Four pillars hold the top disc of a robot's turret 43 mm above the plates that carry its arm drives. An M5 screw runs down through each and clamps the stack with about 3 kN. Below, a neck 7.96 mm across stands 2 mm proud of the plate, round the screw. Above, the disc has a bore 9 mm across and 2.3 deep, whose chamfered mouth is 10 mm wide. The pillar has to line up the disc with the neck. A swinging sensor flag comes as near as 8.6 mm to the screw's axis. 1200 pieces a year, in clean-room air.

The screw takes the tension, so the pillar only has to resist squeezing and keep both ends in line. It is turned from 12 mm 6061 bar, drilled 5.5 mm for the screw and parted off. At 6 mm radius it stays 2.6 mm from the flag.

The foot has an 8 mm socket, 2.3 mm deep, so the 2 mm neck centres it without touching the socket's floor. The head has a spigot of 8.96 mm, 2 mm long, for the disc's bore. The 43 mm between the two shoulders sets the height.

The tightest contact is the ring round the spigot, between the bore's 10 mm mouth and the pillar's 0.3 mm chamfer. That is 23.5 mm², so 3 kN gives 128 N/mm², about half the yield of 6061-T6.

The part in OpenSCAD (millimetres):

```openscad
// Upper pillar.

$fn = 96;

CLEARANCE = 5.5;  // M5
PLAY = 0.04;  // off the spigot, at every pilot
END_GAP = 0.3;  // between the neck's end and the socket's floor, so that the pillar stands on the plate
MOTOR_PLATE_T = 6;
PILLAR_D = 12;
PILLAR_SPIGOT_D = 9;
PILLAR_SPIGOT = 2;
PILLAR_NECK_D = 8;
DRIVE_PLATE_Z = 401;
DISC_Z = 450;
REACH_GEAR_Z = DRIVE_PLATE_Z + MOTOR_PLATE_T;

bore = CLEARANCE / 2;
spigot = (PILLAR_SPIGOT_D - PLAY) / 2;
socket = PILLAR_NECK_D / 2;
r = PILLAR_D / 2;
floor_z = PILLAR_SPIGOT + END_GAP;
length = DISC_Z - REACH_GEAR_Z;
top = length + PILLAR_SPIGOT;
edge = 0.3;  // chamfer on each outside corner

module post() {
    rotate_extrude()
        polygon([
            [bore, floor_z + edge], [bore + edge, floor_z],
            [socket, floor_z],
            [socket, edge], [socket + edge, 0],
            [r - edge, 0], [r, edge],
            [r, length - edge], [r - edge, length],
            [spigot, length],
            [spigot, top - edge], [spigot - edge, top],
            [bore + edge, top], [bore, top - edge]
        ]);
}

post();
```
